Inside the robot's head one level part has to hold the depth camera and both halves of the plastic head shell.

Datum: the head's midplane, level with the tilt axis from front to back. An upright bracket supports the part from below, 30 mm to the left. It has three M3 threads in its top edge, at 18 mm ahead, 0 and 18 mm behind. The camera, 124 x 26 x 29 mm and 115 g, stands on top with its middle 62 mm ahead. It has two M4 threads in its floor, 95 mm apart, and its lead comes up from below, behind it. The shells are held by four M3 screws from above, 94 mm to each side and 18 mm ahead and behind; a crest covers the space between.

The head nods, so keep the weight down. The camera must not shift against the shell's window. 20 a year.

Camera and front shell share this one plate, so the lens keeps its place behind the window however the head moves. I mill it from 6 mm 6061 plate. That thickness gives the shell screws a full 6 mm of thread without inserts.

The outline follows the fixings. It is 202 mm wide at the shell screws and narrows to the camera's 124 mm at the front, with bevelled sides between, which saves metal outside the load path.

A window of 72 x 60 mm takes out about 70 g. It lies off centre, to the right, because the bracket's row of screws needs solid plate on the left; about 10 mm remains between the window and those holes. The camera's lead comes up through the same opening.

The camera is screwed from below and the shells from above, so the camera can be fitted and set before the head is closed.

The model, in CadQuery:

```python
"""Head shelf. Carries the camera and the head's shells.

x runs to the robot's left from the head's midplane, y to the back from the tilt axis, and z up from the robot's soles, so the plate lies at z = 1731 to 1737.
"""

import cadquery as cq

METRIC = {3: 3.4, 4: 4.5}  # clearance holes
TILT_FACE = 27
HEAD_SHELF = 1737
HEAD_PLATE = 6
HEAD_CAMERA_Y = -62
CAMERA = (124, 26, 29)
CAMERA_SCREW = 47.5
CREST = (170, 96, 18)

HEAD_TAPS = [(x, y) for x in (-CREST[0] / 2 - 9, CREST[0] / 2 + 9) for y in (-18, 18)]  # beside the crest
SHELF_BOLTS = [(TILT_FACE + HEAD_PLATE / 2, y) for y in (-18, 0, 18)]

under, half, front = HEAD_SHELF - HEAD_PLATE, CREST[0] / 2 + 16, HEAD_CAMERA_Y - 9

window = (
    cq.Workplane("XY", origin=(-18, -16, under))
    .rect(72, 60)
    .extrude(HEAD_PLATE)
    .edges("|Z")
    .fillet(10)
)

shelf = (
    cq.Workplane("XY", origin=(0, 0, under))
    .polyline([
        (CAMERA[0] / 2, front),
        (half, -26),
        (half, 26),
        (-half, 26),
        (-half, -26),
        (-CAMERA[0] / 2, front),
    ])
    .close()
    .extrude(HEAD_PLATE)
    .edges("|Z and (not >Y)")
    .fillet(12)
    .edges("|Z and >Y")
    .fillet(6)
    .cut(window)
)

shelf = (
    shelf.faces(">Z")
    .workplane(origin=(0, 0, HEAD_SHELF))
    .pushPoints(SHELF_BOLTS)
    .hole(METRIC[3])
    .pushPoints([(side * CAMERA_SCREW, HEAD_CAMERA_Y) for side in (-1, 1)])
    .hole(METRIC[4])
    .pushPoints(HEAD_TAPS)
    .hole(3)
)

result = shelf
```
